- The magnetic rotor of a four-pole alternator: 1,500 rpm, 50 Hz, 400 a year. Each pole carries 0.058 Wb.
- It turns in a stator of 420 bore and 360 length with 48 slots; air gap 2.
- Shaft seat 120.09, for a shrink fit in a bore of 120, with a key 32 wide and 320 long whose top is 67.2 from the axis. Torque 2,300 N m.
- One field coil is wound on each pole. It lies between 107 and 165 from the axis and is 40 thick. Each coil side weighs about 6.7 kg and must be held in at speed.
- Each pole face holds four copper damper bars of 10, on a radius of 196, at 7° and 21° to both sides of the pole's middle.
- Two steel rods of 20 a pole keep the coil's ends in. They lie 45 to each side of the pole's middle, 175 up the pole from the axis.
- Two aluminium wedges, each 60 long, lie in each gap between neighbouring coils and keep the coil sides from bulging. They bear on the undersides of both shoes, 105 to 113 from each pole's middle.

The stator's 48 slots make the flux ripple in the pole faces, and solid iron would heat there. The core is therefore stacked from 0.5 mm electrical steel: 720 sheets a rotor, 288,000 a year, which pays for a stamping die. The stack is welded, and its bore ground for a shrink fit.

All four poles are one sheet, so no joint has to hold them at speed. The coils are wound in place through the 70 mm gaps between the shoes.

Each pole is 130 mm wide: 0.058 / (0.130 x 0.360) = 1.24 T, which leaves room for stray flux. The shoes are 230 mm wide and cover the coils, which reach 105 mm from the pole's middle.

A coil side pulls outward with 6.7 x 157² x 0.136 = 22 kN, or 62 N per mm of core. It also pushes sideways with 6.7 x 157² x 0.085 = 14 kN, which two wedges pass to the next shoe's tip: 117 N per mm of wedge. At the outer damper hole 20.7 mm of shoe remains, and the coil's outward pull bends it with about 13 MPa. The shoe's own pull adds 8 MPa, and a wedge, 39 mm further out, 117 x 39 x 6 / 20.7² = 64 MPa. That makes about 85 MPa beside a wedge; the sheet yields at some 300 MPa. The damper holes are closed, with 7 mm of steel over each bar.

The part in OpenSCAD (millimetres):

```openscad
// Rotor core.

$fn = 96;

CORE_L = 360;
BORE_D = 420;
AIR_GAP = 2;
POLE_W = 130;
SHOE_W = 230;
POLE_ROOT = 107;
SHOE_ROOT = 165;
DAMPER_D = 10;
DAMPER_R = 196;
DAMPER_ANGLES = [-21, -7, 7, 21];
SUPPORT_D = 20;
SUPPORT_Y = 45;
ROTOR_SEAT = 120;
KEY_W = 32;  // DIN 6885
KEY_H = 18;

module polar(count) {
    for (k = [0 : count - 1])
        rotate(360 * k / count) children();
}

module keyed_bore() {
    // The keyway's floor in the hub, from the axis.
    top = ROTOR_SEAT / 2 + 0.4 * KEY_H + 0.2;
    circle(d = ROTOR_SEAT);
    translate([-KEY_W / 2, 0]) square([KEY_W, top]);
}

module pole_shoe() {
    difference() {
        intersection() {
            circle(d = BORE_D - 2 * AIR_GAP, $fn = 360);
            translate([-SHOE_W / 2, SHOE_ROOT]) square([SHOE_W, 100]);
        }
        for (a = DAMPER_ANGLES)
            translate(DAMPER_R * [sin(a), cos(a)]) circle(d = DAMPER_D + 0.1);
    }
}

module support_holes() {
    for (s = [-1, 1])
        translate([s * SUPPORT_Y, SHOE_ROOT + SUPPORT_D / 2])
            circle(d = SUPPORT_D + 0.1);
}

module core() {
    rotate([90, 0, 90])
        linear_extrude(CORE_L)
            difference() {
                union() {
                    square(2 * POLE_ROOT, center = true);
                    square([POLE_W, 2 * SHOE_ROOT], center = true);
                    square([2 * SHOE_ROOT, POLE_W], center = true);
                    polar(4) pole_shoe();
                }
                polar(4) support_holes();
                keyed_bore();
            }
}

core();
```
